Turns a toy antenna's 10 mm stroke into at least 100 degrees of shaft rotation.
- Datum: shaft axis, and y = 0 at the middle of the rack's thickness, y toward the back.
- The rack is acetal, 6 mm thick, module 1, 20 degrees. Its pitch line runs 5.4 mm from the axis, its tooth tips 4.4 and its roots 6.65.
- The shaft is 3 mm steel, knurled, and ends at y = 12. The pinion is put on from behind and must not slip or creep.
- A bearing's face stands at y = −3.25.
- At assembly the rack slides in from behind, along the shaft, and has to find its mesh unseen.
- Working force at the rack: 8 N.

For 100 degrees from 10 mm the pitch radius must stay under 5.7 mm. Ten teeth at module 1 give 5 mm and 115 degrees. So few teeth would be undercut at the root, so I shift the profile out by 0.4, which puts the rack's pitch line at the required 5.4.

The rack is acetal, so the pinion is nylon, PA6, injection moulded. The torque is 8 × 5 = 40 N mm. A hub 8 mm long behind the teeth makes the press seat 14 mm long in all, with a 2.97 bore over the knurl.

The rack arrives over this hub. At 7 mm across it stays 0.9 inside the rack's tooth tips, so they pass freely. The pinion's teeth are drawn out to points over 1.2 mm at the hub's end, so that the two sets slip into each other. The gate is on the hub's free end, where nothing runs.

The model, in CadQuery:

```python
"""Rack pinion."""

import math
import cadquery as cq

CORE_DRAFT = 0.6
PRESS = 0.03
LEAD_IN = 0.3
MODULE, PRESSURE_ANGLE, BACKLASH, GEAR_W = 1, 20, 0.2, 6
PINION_TEETH = 10
PINION_SHIFT = 0.4
SHAFT_D = 3
HUB_D = 7
TOOTH_LEAD = 1.2  # the teeth of rack and pinion are pointed at the ends that meet in assembly
PINION_HUB_L = 8


def toward(distance, degrees):
    return distance * math.cos(math.radians(degrees)), distance * math.sin(math.radians(degrees))


def level(z):
    return cq.Workplane("XY").workplane(offset=z)


def gear(sketch, teeth, module=MODULE, shift=0.0, addendum=1.0, thinned=BACKLASH / 2):
    """An involute spur gear's outline, with a tooth on +x."""
    pitch_r, angle = module * teeth / 2, math.radians(PRESSURE_ANGLE)
    base_r, root_r, tip_r = pitch_r * math.cos(angle), pitch_r + module * (shift - 1.25), pitch_r + module * (shift + addendum)
    middle_r, step = (base_r + tip_r) / 2, 360 / teeth
    thickness = module * (math.pi / 2 + 2 * shift * math.tan(angle)) - thinned

    def flank(r, side, k):
        roll = math.acos(min(base_r / r, 1))
        half = thickness / (2 * pitch_r) + math.tan(angle) - angle - math.tan(roll) + roll
        return toward(r, k * step + side * math.degrees(half))

    sketch = sketch.moveTo(*flank(root_r, -1, 0))
    for k in range(teeth):
        sketch = (
            sketch.lineTo(*flank(base_r, -1, k))
            .threePointArc(flank(middle_r, -1, k), flank(tip_r, -1, k))
            .threePointArc(toward(tip_r, k * step), flank(tip_r, 1, k))
            .threePointArc(flank(middle_r, 1, k), flank(base_r, 1, k))
            .lineTo(*flank(root_r, 1, k))
            .threePointArc(toward(root_r, (k + 0.5) * step), flank(root_r, -1, k + 1))
        )
    return sketch.close()


def make_rack_pinion():
    """Its z is the brief's y. Its teeth are centred on z = 0 and pointed toward the hub, from where the rack comes"""
    wheel = gear(level(-GEAR_W / 2), PINION_TEETH, shift=PINION_SHIFT, addendum=0.85).extrude(GEAR_W)

    lead = gear(level(GEAR_W / 2), PINION_TEETH, shift=PINION_SHIFT, addendum=0.85).workplane(offset=TOOTH_LEAD)
    lead = gear(lead, PINION_TEETH, shift=PINION_SHIFT, addendum=0, thinned=TOOTH_LEAD).loft(ruled=True)

    hub = level(GEAR_W / 2).circle(HUB_D / 2).extrude(PINION_HUB_L, taper=CORE_DRAFT)
    bore = cq.Workplane("XY").circle((SHAFT_D - PRESS) / 2).extrude(GEAR_W + PINION_HUB_L, both=True)

    return (
        wheel.union(lead)
        .union(hub)
        .cut(bore)
        .edges("%CIRCLE")
        .filter(lambda e: e.IsClosed() and e.radius() < SHAFT_D / 2)
        .chamfer(LEAD_IN)
    )


result = make_rack_pinion()
```
